The clear dome of a camera pod needs a ring to hold it down on its seal. Four rings a year, for use at 15 m in fresh water.

Measure up from the pod's flange face. The dome is 50 mm across, with a flange 68 mm across and 4 mm thick that lies on that face over an O-ring of 58 mm mean diameter, a 2 mm cord in a groove 1.55 mm deep. The pod's flange is 92 mm across and has six M3 threads, 5 mm deep, on an 81 mm circle, the first at 30°.

The camera looks out sideways, 60° off the dome's axis. Its lens ends about 11 mm above the flange face and 12 mm off the axis, so whatever stands round the dome must stay low. The pod gets rubbed against walls, so keep the screw heads out of harm's way.

I turn the ring from 6061-T6, the dome's recess first and then the face, and drill six holes.

The recess is 68.6 mm across and 4.1 mm deep, 0.1 mm more than the dome's flange is thick. A recess of exactly 4 mm would leave nothing for tolerance: over a flange 0.1 mm too thick the ring would never reach the metal, and the screws would bear on the acrylic. I measure each dome's flange before I turn its recess, and keep to the 0.1 mm if it isn't quite 4 mm. The ring lands metal on metal, the screws cannot overload the acrylic, and the seal keeps 0.35 mm of its 0.45 mm squeeze. A 4.9 mm lip reaches in over the flange to a 54 mm bore, 2 mm clear of the dome.

In all the ring is 9 mm high, which keeps it below the middle of the lens. The bore's mouth is chamfered by 2.5 mm.

Outside a 70 mm circle the face drops by 2 mm. M3 button heads, 1.65 mm high, sit on this step and stay below the raised land. The 7 mm of metal left under them lets M3 × 12 screws use the full 5 mm of thread.

The model, in build123d:

```python
"""Bezel. Its front lies on z = 0, and the pod's flange face at z = -9."""

from math import cos, radians, sin
from build123d import *

CLEAR = {2.5: 2.9, 3: 3.4, 4: 4.5, 5: 5.5}  # ISO 273 medium holes
BEZEL_D, BEZEL_T, BEZEL_BORE, BEZEL_LAND_D, BEZEL_STEP, BEZEL_PCD = 92, 9, 54, 70, 2, 81
DOME_FLANGE_D = 68
DOME_FLANGE_T = 4
RECESS_DEPTH = DOME_FLANGE_T + 0.1  # the ring lands on the pod's flange, not on the dome's
DOWN = (Align.CENTER, Align.CENTER, Align.MAX)


def polar(r, angle):
    return r * cos(radians(angle)), r * sin(radians(angle))


def bore(d, depth):
    Cylinder(d / 2, depth, align=DOWN, mode=Mode.SUBTRACT)


def half_section(points):
    """The face to revolve about z, from (radius, z) corners."""
    with BuildSketch(Plane.XZ) as section:
        with BuildLine():
            Polyline(*points, close=True)
        make_face()
    return section.sketch


BEZEL_SCREWS = [polar(BEZEL_PCD / 2, a) for a in range(30, 390, 60)]
BEZEL_FRONT = [(BEZEL_LAND_D / 2 - BEZEL_STEP, 0), (BEZEL_LAND_D / 2, -BEZEL_STEP), (BEZEL_D / 2 - 1.5, -BEZEL_STEP), (BEZEL_D / 2, -BEZEL_STEP - 1.5)]
BEZEL_MOUTH = [(BEZEL_BORE / 2 + 2.5, 0), (BEZEL_BORE / 2, -2.5)]
BEZEL_RECESS = [(DOME_FLANGE_D / 2 + 0.3, -BEZEL_T), (DOME_FLANGE_D / 2 + 0.3, RECESS_DEPTH - BEZEL_T), (BEZEL_BORE / 2, RECESS_DEPTH - BEZEL_T)]

with BuildPart() as bezel:
    revolve(half_section([*BEZEL_FRONT, (BEZEL_D / 2, -BEZEL_T), *BEZEL_RECESS, *reversed(BEZEL_MOUTH)]), Axis.Z)
    with Locations(*BEZEL_SCREWS):
        bore(CLEAR[3], BEZEL_T)

result = bezel.part
```
